A satellite antenna stands on the round arm of a spraying quadcopter. A saddle carries it from above; this piece holds the saddle from below. Sizes are in mm from the tube's axis.

- The tube is 35 across, painted, and must not be drilled for this joint or dented. It bends sideways here, to a radius of 460.
- The saddle is 14 long along the tube and ends 0.5 above the axis. It has an M3 thread at 25.5 on each side.
- The screws come from below, with heads 5.5 across.
- The antenna's top is 73 above the axis. It must not creep round the tube under rotor vibration, or in a 6 g landing.
- The pair may be taken off and set again with a hex key.
- Rain, chemicals, sun. 400 a year.

Friction alone has to hold, so the strap must wrap the tube closely and keep its shape when the screws pull. It is half a ring, bored 35.1, with a wall of nearly 4 mm and two flat ears. Over the strap's length the bent tube bows by 0.05, which the bore's 0.1 of play takes up.

Its joint face lies 0.5 below the axis. With the saddle's 0.5 above, that leaves a 1 mm gap, so the screws clamp the tube before the ears can touch.

The ears are 6 thick and reach 30 out, with 3.4 holes at 25.5. Where they meet the ring, a 3.2 radius eases the corner. It runs out 22.7 from the axis, just inside the edge of the screw head.

The width is 14, as long as the saddle. The profile is milled from 6061 bar, the carrier is faced off, and the holes are drilled in a jig.

The model, in CadQuery:

```python
"""Antenna strap, drawn upside down: the origin is on the tube's axis, and the joint face and the ring lie above it. Turn it half round x to fit it."""

import math
import cadquery as cq

CLEAR = {3: 3.4, 4: 4.5, 5: 5.5, 6: 6.6}
CLAMP_GAP = 0.5
STRAP_W = 14
STRAP_BORE = 35.1
STRAP_D = 43
EAR_HALF = 30
EAR_T = 6
EAR_SCREW = 25.5


def half_strap():
    """Half an antenna clamp, x along the tube: a band with two ears."""
    ear_top = CLAMP_GAP + EAR_T
    shoulder = math.sqrt((STRAP_D / 2) ** 2 - ear_top**2)
    return (
        cq.Workplane("YZ")
        .moveTo(-EAR_HALF, CLAMP_GAP)
        .lineTo(EAR_HALF, CLAMP_GAP)
        .lineTo(EAR_HALF, ear_top)
        .lineTo(shoulder, ear_top)
        .threePointArc((0, STRAP_D / 2), (-shoulder, ear_top))
        .lineTo(-EAR_HALF, ear_top)
        .close()
        .extrude(STRAP_W / 2, both=True)
        .edges("|X")
        .filter(lambda e: abs(e.Center().y) < STRAP_D / 2)
        .fillet(3.2)
        .cut(cq.Workplane("YZ").circle(STRAP_BORE / 2).extrude(STRAP_W, both=True))
    )


screw_holes = (
    cq.Workplane("XY")
    .pushPoints([(0, side * EAR_SCREW) for side in (1, -1)])
    .circle(CLEAR[3] / 2)
    .extrude(STRAP_D / 2)
)
strap = half_strap().cut(screw_holes)

result = strap
```
